At one end of a steel control box there is a 224 x 102 mm opening through which its wired chassis is fitted. This part closes the opening against fingers and comes off only when the chassis must come out. Taking the opening's centre as datum, four M4 threads lie 121 mm to each side and 56 mm up and down, and may be off by some tenths after welding. The box's end measures 260 x 130 mm, but bends round off up to 3 mm at its edges. No seal is fitted, so the part should lie close between its screws and not flex when pushed. The box holds 230 V, so this part is earthed by a lead to an M6 weld stud on its inner face, 20 mm to the right of the datum and 30 mm above it as seen from outside. Indoor air; 400 pieces a year.

Only the four corner screws hold this plate, up to 242 mm apart, so its own stiffness must keep it closed. At 3 mm it is eight times as stiff as a plate of 1.5 mm sheet and needs no folded edges. It weighs about 0.74 kg.

The plate is DC01, laser cut flat and powder coated. Its earth stud is welded on before coating and masked, since paint under the screws' washers could leave the plate unearthed; the model leaves the stud out. It measures 254 x 124 mm, so it ends 3 mm inside the box's edges, where the bends begin, and covers the opening by 15 mm at the sides and 11 mm above and below. The corners are rounded to 2 mm, because it is handled and stands proud of the box's end.

Its four holes are 5.5 mm for M4 screws, which leaves 0.75 mm all round for threads that moved in welding.

The model, in OpenSCAD:

```openscad
// End plate.

$fn = 96;

HEIGHT = 130;
DEPTH = 260;  // the box's end measures DEPTH x HEIGHT
SHEET = 1.5;
BEND_R = 1.5;
EDGE = SHEET + BEND_R;  // the plate stops where the bends begin
COVER_R = 1;
INSET = 9;
END_PLATE_T = 3;
END_GRID = [DEPTH - 2 * INSET, HEIGHT - 2 * INSET];  // spacing of the 2 x 2 holes
COVER_HOLE = 5.5;  // takes up the scatter of bends and welds

module rounded_rectangle(size, r) {
    offset(r = r)
        square([size.x - 2 * r, size.y - 2 * r], center = true);
}

linear_extrude(height = END_PLATE_T)
    difference() {
        rounded_rectangle([DEPTH - 2 * EDGE, HEIGHT - 2 * EDGE], 2 * COVER_R);
        for (x = [-1, 1], y = [-1, 1])
            translate([x * END_GRID.x / 2, y * END_GRID.y / 2])
                circle(d = COVER_HOLE);
    }
```
